The right-hand column of a benchtop robot's bridge stands against the outside of the base and holds one end of the cross beam. With (back, up) in mm from its front lower corner on the inner face, the base takes M6 screws at 15, 50 and 85 back, 14 and 74 up, and 6 mm dowels at (15, 44) and (85, 44); the beam, centred 453 up and 76 high, takes M5 at (29.5, 453 ± 32), M4 at (92, 453 ± 33.5), (42, 419.5) and (73, 486.5), and 4 mm dowels at (82.5, 453 ± 33.5). Two M4 buffer posts enter the inner face at (5, 453 ± 22), the beam's front cover needs M4 threads in the front face, 23 mm from the inner face and 11.5 above and below the beam's centre, and a top cap needs M3 at 37.5 and 64.5 back. The head may hit the buffers with 420 N; 200 a year.

The column is one length of extruded 6063, 30 × 100 mm and 492 mm long, so it ends 1 mm above the beam. The deep side faces fore and aft, and the thin side keeps the machine narrow.

If this column took the 420 N alone, bending from the upper base screws would be 420 × 379 = 159 N m, under 20 N/mm² at the section with the screw holes.

Three hollow cells save weight. The outer two have 10 mm walls, which give the dowels length, and the middle one has 6 mm. All twelve screws are put in from outside: a bore as wide as the head passes the outer wall, and the head bears on 4 mm of the inner one. The price is a pattern of open holes on the outside.

The front 9 mm is solid, for the threads of buffers and cover. Ribs between the cells swell to 8 mm for the cap's M3 threads.

The model, in build123d:

```python
"""Right column, in the machine's coordinates: x to the right, y back, z up. Its front lower corner on the inner face lies at (270, 390, 21)."""

from collections import namedtuple
from build123d import *

RIGHT = (1, 0, 0)
LEFT = (-1, 0, 0)
BACK = (0, 1, 0)
FRONT = (0, -1, 0)
UP = (0, 0, 1)
BOTH = (-1, 1)
CUT = Mode.SUBTRACT
STANDING = (Align.CENTER, Align.CENTER, Align.MIN)
BASE_HALF = 270
SIDE_WALL = 10
SIDE_SLOTS = (35, 95)
COLUMN_W, COLUMN_FRONT, COLUMN_BACK, COLUMN_BOTTOM, COLUMN_TOP, COLUMN_WALL, COLUMN_GRIP = 30, 390, 490, 21, 513, 6, 4
BRIDGE_HALF = BASE_HALF + COLUMN_W
COLUMN_CELLS = ((399, 423, SIDE_WALL), (429, 453, COLUMN_WALL), (459, 482, SIDE_WALL))  # from, to and wall
COLUMN_RIBS, COLUMN_BOLT_Y, COLUMN_GROOVES = (427.5, 454.5), (405, 440, 475), (397, 412.5, 427.5, 454.5, 467.5)
WAY_Y = 441
WAY_Z = 65
WAY_D = 22
BEAM_Z = 474
BEAM_HALF = 38
BEAM_WALL = 9
X_FLANGE_Y = 427
X_AXIS = Plane((0, X_FLANGE_Y, BEAM_Z), RIGHT, FRONT).location
JACK_Z = 13
BUFFER_OFF = 22
BUFFER_Z = 32
DOWEL_SLIP = 0.02
LEAD_IN = 0.4
Screws = namedtuple("Screws", "kind d length grip out seats")
PITCH = {3: 0.5, 4: 0.7, 5: 0.8, 6: 1, 8: 1.25}
CLEARANCE = {3: 3.4, 4: 4.5, 5: 5.5, 6: 6.6}
COUNTERBORE = {3: 6.2, 4: 7.6, 5: 9.5, 6: 11}


def point(frame, x=0, y=0, z=0):
    return [round(v, 4) for v in (frame * Pos(x, y, z)).position]


def heading(frame, way):
    return [round(v, 6) for v in (frame * Pos(*way)).position - frame.position]


def facing(at, out):
    return Plane(origin=tuple(at), z_dir=tuple(out)).location


def shifted(screws, *frames):
    """The same screws as seen from outside these frames."""
    return screws._replace(out=heading(frames[0], screws.out), seats=[point(f, *p) for f in frames for p in screws.seats])


COLUMN_CAPS = [Pos(s * (BASE_HALF + COLUMN_W / 2), 0, COLUMN_TOP) for s in BOTH]
BEAM_COVER_SCREWS = Screws("Button", 4, 12, 7, FRONT, [(s * 293, COLUMN_FRONT - 7, BEAM_Z + t * 11.5) for s in BOTH for t in BOTH])
COLUMN_CAP_SCREWS = Screws("Button", 3, 6, 1.5, UP, [(0, y, 1.5) for y in COLUMN_RIBS])
JAR_BRACKET_SCREWS = Screws("Button", 4, 8, 3, LEFT, [(-BRIDGE_HALF - 3, y, 503) for y in (435, 450)])
REGULATOR_SCREWS = Screws("Cap", 4, 8, 3, LEFT, [(-BRIDGE_HALF - 3, y, 110) for y in (436, 461)])


def column_screws(side):
    """Into the slot nuts, the beam's ribs and the beam's walls; the heads lie inside the column."""
    x, out = side * (BASE_HALF + COLUMN_GRIP), (side, 0, 0)
    return [Screws("Cap", 6, 12, COLUMN_GRIP, out, [(x, y, z) for y in COLUMN_BOLT_Y for z in SIDE_SLOTS]),
            Screws("Cap", 5, 16, COLUMN_GRIP, out, [(x, X_FLANGE_Y - 7.5, BEAM_Z + s * 32) for s in BOTH]),
            Screws("Cap", 4, 12, COLUMN_GRIP, out, [(x, y, BEAM_Z + s * (BEAM_HALF - BEAM_WALL / 2)) for y, s in ((482, -1), (482, 1), (432, -1), (463, 1))])]


def foot_dowels(side):
    """They set a column's place and height on the base, and so X square to Y"""
    return [(side * BASE_HALF, y, sum(SIDE_SLOTS) / 2) for y in COLUMN_BOLT_Y[::2]]


def beam_dowels(side):
    return [(side * BASE_HALF, 472.5, BEAM_Z + s * (BEAM_HALF - BEAM_WALL / 2)) for s in BOTH]


def buffer_seats(axis, x):
    """Two seats at this end of a belt axis, looking toward its middle."""
    return [axis * facing((x, s * BUFFER_OFF, BUFFER_Z), LEFT if x > 0 else RIGHT) for s in BOTH]


def rod(starts, way, d, length, mode=Mode.ADD):
    with Locations(*[facing(p, way) for p in starts]):
        Cylinder(d / 2, length, align=STANDING, mode=mode)


def drill(starts, way, d, depth):
    rod(starts, way, d, depth, CUT)


def ream(mouths, way, d, depth):
    """Holes that fit, each with a lead-in."""
    drill(mouths, way, d, depth)
    with Locations(*[facing(p, way) for p in mouths]):
        Cone(d / 2 + LEAD_IN, d / 2 - LEAD_IN, 2 * LEAD_IN, align=STANDING, mode=CUT)


def outline(points):
    """A face through (x, y) or (x, y, corner radius)."""
    with BuildSketch() as sketch:
        with BuildLine():
            Polyline(*[p[:2] for p in points], close=True)
        make_face()
        for p in points:
            if len(p) > 2:
                fillet(sketch.vertices().sort_by_distance((p[0], p[1], 0))[0], p[2])
    return sketch.sketch


def oblong(x0, x1, y0, y1, r=0):
    return outline([(x, y, r) if r else (x, y) for x, y in ((x0, y0), (x1, y0), (x1, y1), (x0, y1))])


def prism(face, axis, start, end, mode=Mode.ADD):
    """Extrudes a face that is drawn in (y, z), (x, z) or (x, y) along X, Y or Z."""
    plane, way = {"X": (Plane.YZ.offset(start), RIGHT), "Y": (Plane.XZ.offset(-start), BACK), "Z": (Plane.XY.offset(start), UP)}[axis]
    extrude(plane.location * face, amount=end - start, dir=way, mode=mode)


def clearance(screws, sink=0, d=None):
    """Through holes for these screws, with their countersinks, or counterbores so deep."""
    drill(screws.seats, -Vector(screws.out), d or CLEARANCE[screws.d], screws.grip)
    if sink:
        drill(screws.seats, screws.out, COUNTERBORE[screws.d] + 0.6 * (screws.kind == "Button"), sink)
    if screws.kind == "Countersunk":
        r = 1.12 * screws.d + 0.02
        with Locations(*[facing(p, -Vector(screws.out)) for p in screws.seats]):
            Cone(r, 1, r - 1, align=STANDING, mode=CUT)


def tap(mouths, way, d, deep):
    """Blind threads, drilled three pitches deeper."""
    core, depth = d - PITCH[d], deep + 3 * PITCH[d]
    drill(mouths, way, d, deep)
    drill(mouths, way, core, depth)


def tapped(screws, through=0):
    """The threads that these screws go into: through a wall so thick, or blind."""
    way = -Vector(screws.out)
    mouths = [Vector(p) + way * screws.grip for p in screws.seats]
    if through > 3 * screws.d:
        drill(mouths, way, screws.d, 2.5 * screws.d)
        drill(mouths, way, screws.d - PITCH[screws.d], through)
    elif through:
        drill(mouths, way, screws.d, through)
    else:
        tap(mouths, way, screws.d, screws.length - screws.grip + 2 * PITCH[screws.d])


def column_section(side):
    inner, outer, middle = side * BASE_HALF, side * BRIDGE_HALF, side * (BASE_HALF + COLUMN_W / 2)
    with BuildSketch() as section:
        add(oblong(inner, outer, COLUMN_FRONT, COLUMN_BACK, 1.5))
        for y0, y1, wall in COLUMN_CELLS:
            add(oblong(inner + side * wall, outer - side * wall, y0, y1, 1), mode=CUT)
        with Locations(*[(middle, y) for y in COLUMN_RIBS]):
            Circle(3.5)
        with Locations(*[(x, y) for x in (inner, outer) for y in COLUMN_GROOVES]):
            Rectangle(1, 1.2, mode=CUT)
    return section.sketch


side = 1

with BuildPart() as column:
    prism(column_section(side), "Z", COLUMN_BOTTOM, COLUMN_TOP)
    for screws in column_screws(side):
        clearance(screws, sink=COLUMN_W)
    ream(foot_dowels(side), (side, 0, 0), 6 + DOWEL_SLIP, SIDE_WALL)
    ream(beam_dowels(side), (side, 0, 0), 4.1, SIDE_WALL)  # with play for the beam's holes, which are drilled in a jig
    tapped(BEAM_COVER_SCREWS)
    tap([point(seat) for seat in buffer_seats(X_AXIS, side * BASE_HALF)], (side, 0, 0), 4, 9.5)
    tapped(shifted(COLUMN_CAP_SCREWS, *COLUMN_CAPS))
    if side < 0:
        drill([(-BASE_HALF, WAY_Y, z) for z in (WAY_Z, BEAM_Z)], LEFT, WAY_D, COLUMN_WALL + 1)
        tapped(JAR_BRACKET_SCREWS, through=COLUMN_WALL)
        tapped(REGULATOR_SCREWS)
        drill([point(X_AXIS, -BASE_HALF, 0, JACK_Z)], LEFT, 5.5, COLUMN_W)  # a key reaches the X belt's jack screw here

result = column.part
```
